Turning this part by a small cap sets how fast oil drips into the air of a compressed-air lubricator, from shut to fully open in three turns, and the setting must stay put. Above the mouth of a plastic jet, 1.5 mm wide and narrowing to 1.3 mm over its 3 mm depth, a fixed bush has a 5 mm bore from 1.6 to 6.5 mm and an M4 × 0.5 thread from there to 10 mm; the part is fitted from below, seals in the bore with a 3.2 × 1 mm O-ring, and takes the cap's 3.12 mm bore from 12.6 to 18 mm. Oil at 1.0 MPa pushes it upward with π/4 × 5² × 1.0 = 20 N, at 5 to 60 °C, and it must never come out under pressure; 100,000 a year.

Fine metering needs a slim, true taper, which turning from brass bar gives, and brass does not rust in oil that carries some water.

The taper runs from 1.48 to 1.3 mm over 2 mm. Shut, it all but fills the 1.5 mm jet; each turn lifts it 0.5 mm and widens the gap by about 0.02 mm a side. A short point leads it in. Above the taper a flat shoulder, 4 mm across, lands on the jet's face, so the taper cannot wedge in the plastic.

The O-ring sits in a groove with a 3.35 mm root. The 5 mm bore squeezes it by 17%, which seals the oil in and gives the friction that keeps the setting.

A 4.9 mm collar meets the step below the bush's thread after 1.5 mm, or three turns, so the needle cannot be screwed out. The shank above the thread is 3.2 mm, thin enough to pass up through the M4 thread, and the cap is pressed on its knurl, which the model draws smooth and which must stay within the 3.2 mm.

The model, in CadQuery:

```python
"""Needle, drawn as it stands when shut. The jet's mouth is at z = 29 (DRIP_TOP). The shank's knurl is drawn smooth."""

import cadquery as cq

DRIP_TOP = 29
JET_D = 1.5
BUSH_D = 7.5
BUSH_Z = 30
BUSH_BORE = 5
BUSH_STEP = 35.5
NEEDLE_M = 4
NEEDLE_P = 0.5
NEEDLE_TURNS = 3


def groove(root_d, z, width, outer_d):
    return cq.Workplane("XY", origin=(0, 0, z)).circle(outer_d / 2).circle(root_d / 2).extrude(width)


COLLAR_Z, SHANK_D, SHANK_Z, SHANK_TOP, NEEDLE_RING_Z, NEEDLE_RELIEF = BUSH_STEP - NEEDLE_TURNS * NEEDLE_P, 3.2, 41, 47, 32.3, 1.1
NEEDLE_ROOT, NEEDLE_GROOVE, METER_TIP, METER_L, METER_PLAY = 3.35, 1.3, 1.3, 2, 0.02
NEEDLE_PROFILE = [(METER_TIP / 2 - 0.2, DRIP_TOP - METER_L - 0.3), (METER_TIP / 2, DRIP_TOP - METER_L), ((JET_D - METER_PLAY) / 2, DRIP_TOP),
                  (2, DRIP_TOP), (BUSH_BORE / 2 - 0.05, BUSH_Z + 0.6), (BUSH_BORE / 2 - 0.05, COLLAR_Z),
                  (NEEDLE_M / 2, COLLAR_Z), (NEEDLE_M / 2, SHANK_Z - 0.4), (SHANK_D / 2, SHANK_Z), (SHANK_D / 2, SHANK_TOP - 0.3), (SHANK_D / 2 - 0.3, SHANK_TOP)]

result = (
    cq.Workplane("XZ")
    .polyline([(0, NEEDLE_PROFILE[0][1]), *NEEDLE_PROFILE, (0, SHANK_TOP)])
    .close()
    .revolve(360, (0, 0, 0), (0, 1, 0))
    .cut(groove(NEEDLE_ROOT, NEEDLE_RING_Z - NEEDLE_GROOVE / 2, NEEDLE_GROOVE, BUSH_D))
    .cut(groove(NEEDLE_ROOT, COLLAR_Z, NEEDLE_RELIEF, BUSH_D))
)
```
